A glass code disc has to turn with a motor shaft at up to 6,000 r/min. Design the piece that joins them, with distances measured rearward from the rear bearing's inner ring, which is 9.3 mm across. The shaft's tail is 5.97 mm in diameter, ends at 6.5 mm and has an M2.5 thread 6 mm deep in its end.

Up to 4.5 mm the piece turns inside a fixed 10 mm bore. From there to 11 mm, a lamp holder stands 5.4 mm from the axis. The disc is 21 mm across and 1 mm thick with a 7 mm hole, and its front face must run true at 11.6 mm. Its lines lie at 8.8 mm radius, and it will be centred on the turning shaft before being glued. A circuit board begins at 14 mm. 100,000 a year.

Round, small and accurate, this is a lathe part, in 6061-T6 to keep the turning mass low. Bore and nose are made in one chucking, and the disc's seat is then turned with the hub in a collet.

The 6 mm bore slips over the tail with 0.03 mm of play. It ends 0.7 mm past the shaft, so the M2.5 screw pulls the nose against the bearing's inner ring and the hub never bottoms on the shaft's end. That ring then sets the disc's height.

The body is 8.5 mm, 0.75 mm clear of the fixed bore all round. It widens to a 10.2 mm flange only at 10.4 mm, which supports the glass and still passes the lamp holder. The 6.9 mm spigot leaves 0.05 mm on each side of the disc's hole for centring: an error that size would shift the lines by 0.05 / 8.8, or 0.33°. The screw's head sinks into a 5 mm counterbore and stays below the board.

The part in build123d (millimetres):

```python
"""Disc hub, built about Z with +Z to the rear; the rear face of the bearing's inner ring, the brief's datum, is at z = 68."""

from build123d import *

LEAD_IN = 0.3
REAR_BEARING, REAR_BEARING_Z = (6, 17, 6, 9.3), 62
HUB_D, HUB_BORE_END, HUB_FLANGE_D, HUB_FLANGE_Z, HUB_SEAT_Z, HUB_COUNTERBORE = 8.5, 75.2, 10.2, 78.4, 77.4, 5
DISC_BORE = 7
DISC_T = 1
DISC_Z = 79.6
CLEARANCE = {2: 2.3, 2.5: 2.8, 3: 3.4}


def half_section(*points):
    """A closed outline of (radius, z), to be revolved about Z."""
    with BuildSketch(Plane.XZ) as section:
        Polygon(*points, align=None)
    return section.sketch


nose, top, bore_r, spigot_r = REAR_BEARING_Z + REAR_BEARING[2], DISC_Z + DISC_T, REAR_BEARING[0] / 2, DISC_BORE / 2 - 0.05
with BuildPart() as hub:
    revolve(half_section(
        (bore_r + LEAD_IN, nose), (HUB_D / 2 - LEAD_IN, nose), (HUB_D / 2, nose + LEAD_IN), (HUB_D / 2, HUB_FLANGE_Z),
        (HUB_FLANGE_D / 2, HUB_FLANGE_Z), (HUB_FLANGE_D / 2, DISC_Z), (spigot_r, DISC_Z), (spigot_r, top - LEAD_IN),
        (spigot_r - LEAD_IN, top), (HUB_COUNTERBORE / 2, top), (HUB_COUNTERBORE / 2, HUB_SEAT_Z), (CLEARANCE[2.5] / 2, HUB_SEAT_Z),
        (CLEARANCE[2.5] / 2, HUB_BORE_END), (bore_r, HUB_BORE_END), (bore_r, nose + LEAD_IN)), Axis.Z)

result = hub.part
```
